A centrifuge's motor stands upright on three rubber buffers, and this part joins the two. Measure from the motor's axis, x right and y rearward.

The motor is 62 mm across, with a flat lower face and four M4 threads, 7 mm deep, at radius 20 on the diagonals. The buffers are 15 mm across, at radius 44 and 30, 150 and 270 degrees; an M4 stud rises 10 mm from each.

A magnet, 6 x 3 mm, must hang at (0, -90) over a sensor on the board below. It has to follow the motor's sway, because its signal stops an unbalanced run.

Motor and loaded rotor weigh about 1.6 kg. A missing 22 g tube, 55 mm out, pulls 0.022 x 0.055 x 94² = 11 N at 900 rpm, where the buffers probably resonate. The power supply begins 54 mm behind the axis. Cooling air rises past the part. Dry air inside the case; 2,000 a year.

The magnet's signal is only useful if magnet and motor move as one, so this is a single flat plate of 4 mm mild steel, laser-cut and zinc-plated.

A disc of 84 mm carries the whole foot of the motor and stays 12 mm clear of the supply. Three lobes 20 mm wide reach round the buffers' studs. An arm 14 mm wide runs on from the front lobe to the magnet. At 90 mm from the axis, rocking moves the magnet about twice as far as the buffer at 44 mm. Steel also attracts the magnet, so the glue is not its only hold.

The thickness suits the threads. A 10 mm stud passes 4 mm of plate and a 5 mm lock nut with 1 mm to spare. An M4 x 10 screw with a 0.9 mm spring washer reaches 5.1 mm into the motor's 7 mm threads.

CAD program (build123d, mm):

```python
"""Motor plate."""

import math
from build123d import *

BUFFER_R = 44
PLATE = 4
MOTOR_SCREW_R = 20
MAGNET_Y = -90


def sin(degrees): return math.sin(math.radians(degrees))


def cos(degrees): return math.cos(math.radians(degrees))


BUFFERS = [Pos(BUFFER_R * cos(a), BUFFER_R * sin(a)) for a in (30, 150, 270)]


def ring(radius, count, start=0):
    return PolarLocations(radius, count, start).local_locations


with BuildPart() as plate:
    with BuildSketch() as outline:
        Circle(42)
        with PolarLocations(BUFFER_R / 2, 3, 30):
            SlotCenterToCenter(BUFFER_R, 20)
        with Locations((0, MAGNET_Y / 2)):
            SlotCenterToCenter(-MAGNET_Y, 14, rotation=90)
        for spots, d in ((BUFFERS, 4.4), (ring(MOTOR_SCREW_R, 4, 45), 4.5)):
            with Locations(spots):
                Circle(d / 2, mode=Mode.SUBTRACT)
    extrude(amount=PLATE)

result = plate.part
```
